Each of a robot's four wheel gearboxes needs one of these on its motor's shaft, which makes four a year. The shaft is 8 mm across, with a 2 mm wide key that stands 0.9 mm out of it. The part drives a 64-tooth gear, module 1, 20 degrees, 8 mm wide, on an axis 40 mm away, at a ratio of 4:1. It is fitted to the motor first and must then pass through a 19 mm hole in the gearbox cover; the gear's teeth begin 1 mm inside that cover. The key only turns the part; retaining compound keeps it from sliding along the shaft, with its own teeth beginning 0.5 mm inside the cover. Peak torque is 0.65 N m and the speed reaches 5,300 rpm, often reversing, in grease.

Ratio and centre distance call for 16 teeth of module 1. That makes 18 mm over the tips, which passes the 19 mm hole with half a millimetre all round; one tooth more would not pass.

At peak the teeth carry 0.65 / 0.008 = 81 N. On the 8 mm that mesh, the root sees about 34 MPa. Wear matters more than strength here, since each tooth meets the gear four times as often as the gear's own teeth do. So the pinion is turned and hobbed from 16MnCr5, then case-hardened, and the bore is ground afterwards to run true.

I make it 10 mm wide, so that the gear's full 8 mm stays in mesh when the motor sits slightly in or out. The keyway reaches 5 mm from the centre and leaves about 1.6 mm of metal below the tooth gaps, enough for this torque.

The model, in FreeCAD:

```python
"""Motor pinion."""

import math
import FreeCAD as App
import Part
from FreeCAD import Vector

MODULE, BACKLASH = 1, 0.08
MOTOR_TEETH = 16
MOTOR_PINION_FACE = 10
MOTOR_SHAFT = 8
MOTOR_KEY = 2


def sin(degrees):
    return math.sin(math.radians(degrees))


def cos(degrees):
    return math.cos(math.radians(degrees))


def polar(radius, degrees):
    return Vector(radius * cos(degrees), radius * sin(degrees), 0)


def gear_outline(teeth):
    """Involute teeth of 20 degrees, the first on the x axis."""
    pitch = MODULE * teeth / 2
    base, tip, root = pitch * cos(20), pitch + MODULE, pitch - 1.25 * MODULE
    involute = lambda r: math.sqrt((r / base) ** 2 - 1) - math.acos(base / r) if r > base else 0
    half = lambda r: math.degrees((math.pi * MODULE / 2 - BACKLASH) / (2 * pitch) + involute(pitch) - involute(r))
    start = max(base, root)
    radii = (start, (start + tip) / 2, tip)
    step = 360 / teeth
    edges = []
    for k in range(teeth):
        middle = k * step
        rising = [polar(r, middle - half(r)) for r in radii]
        falling = [polar(r, middle + half(r)) for r in reversed(radii)]
        root_in = polar(root, middle - half(start))
        root_out = polar(root, middle + half(start))
        next_root = polar(root, middle + step - half(start))
        if start > root:
            edges.append(Part.LineSegment(root_in, rising[0]).toShape())
        edges.append(Part.Arc(*rising).toShape())
        edges.append(Part.LineSegment(rising[-1], falling[0]).toShape())
        edges.append(Part.Arc(*falling).toShape())
        if start > root:
            edges.append(Part.LineSegment(falling[-1], root_out).toShape())
        edges.append(Part.Arc(root_out, polar(root, middle + step / 2), next_root).toShape())
    return Part.Face(Part.Wire(edges))


def chamfered_bore(diameter, length, chamfer):
    """The solid to cut for a bore along z, chamfered at both ends."""
    radius = diameter / 2
    points = [
        Vector(0, 0, 0),
        Vector(0, 0, length),
        Vector(radius + chamfer, 0, length),
        Vector(radius, 0, length - chamfer),
        Vector(radius, 0, chamfer),
        Vector(radius + chamfer, 0, 0),
    ]
    section = Part.Face(Part.makePolygon(points + points[:1]))
    return section.revolve(Vector(0, 0, 0), Vector(0, 0, 1), 360)


keyway_top = MOTOR_SHAFT / 2 + 1

gear = gear_outline(MOTOR_TEETH).extrude(Vector(0, 0, MOTOR_PINION_FACE))
gear = gear.cut(chamfered_bore(MOTOR_SHAFT, MOTOR_PINION_FACE, 0.4))
keyway = Part.makeBox(keyway_top, MOTOR_KEY, MOTOR_PINION_FACE, Vector(0, -MOTOR_KEY / 2, 0))
gear = gear.cut(keyway)

result = gear
Part.show(result)
```
